Each suction cup of a picking tool has a fixed steel stem, 12 mm outside and 10 mm inside, that brings the vacuum. The stem's end must be closed. Its air passes instead through 6 mm cross holes, the nearest centred 10 mm from the end.

The closure is also a valve seat. When the cup retracts, a 2 mm rubber ring with a 10 mm hole comes up against it at 0.3 m/s, is held there with 35 N, and must shut the vacuum off. A tube of 17 mm bore moves round the stem, and air must pass between them while the cup is out. At assembly a 12 mm rod seal is pushed over the closed end and must not be cut. With seven cups on a tool, we need 2,100 a year.

A small round piece, 2,100 times a year, is bar work: it is turned from free-cutting C360 brass, which doesn't rust in moist air.

The 9.9 mm spigot is glued into the stem. It is 6 mm long, and the nearest cross hole begins 7 mm from the end, so the passage stays open. The head, 11.9 mm across and 4 mm thick, rests on the stem's end; the blows go into steel and not into the glue.

The head's outer edge is a 45° cone, 1.5 mm high, from 8.9 to 11.9 mm diameter. The rubber's 10 mm hole meets it partway up, which gives a narrow sealing line that 35 N can close and that centres itself. The same cone leads the 12 mm rod seal onto the head without a cut. Behind the head, though, the stem's own edge is drawn sharp and stands 0.05 mm proud, or up to 0.1 mm on one side if the spigot sits off centre, and it can cut the seal. The stem's designer is therefore asked to round that edge by 0.2 mm, which begins below the head's rim even on that side, and to round the rims of the cross holes, which the seal passes next, by as much. Both must be done before the plug is glued in. Beside the head, 2.5 mm stays free to the tube for the air.

The model, in CadQuery:

```python
"""Stem plug. z = 0 is the head's free face; the stem's end lies at z = 4, and the spigot runs on from there into the stem."""

import cadquery as cq

STEM = 12  # asked of the stem: its outer end edge and the rims of its cross holes rounded by 0.2, for the rod seal
STEM_BORE = 10
PLUG_HEAD = 4

result = (
    cq.Workplane("XY")
    .circle((STEM - 0.1) / 2)
    .extrude(PLUG_HEAD)
    .faces(">Z")
    .workplane()
    .circle((STEM_BORE - 0.1) / 2)
    .extrude(10 - PLUG_HEAD)
    .faces("<Z or >Z")
    .edges()
    .chamfer(1.5)
)
```
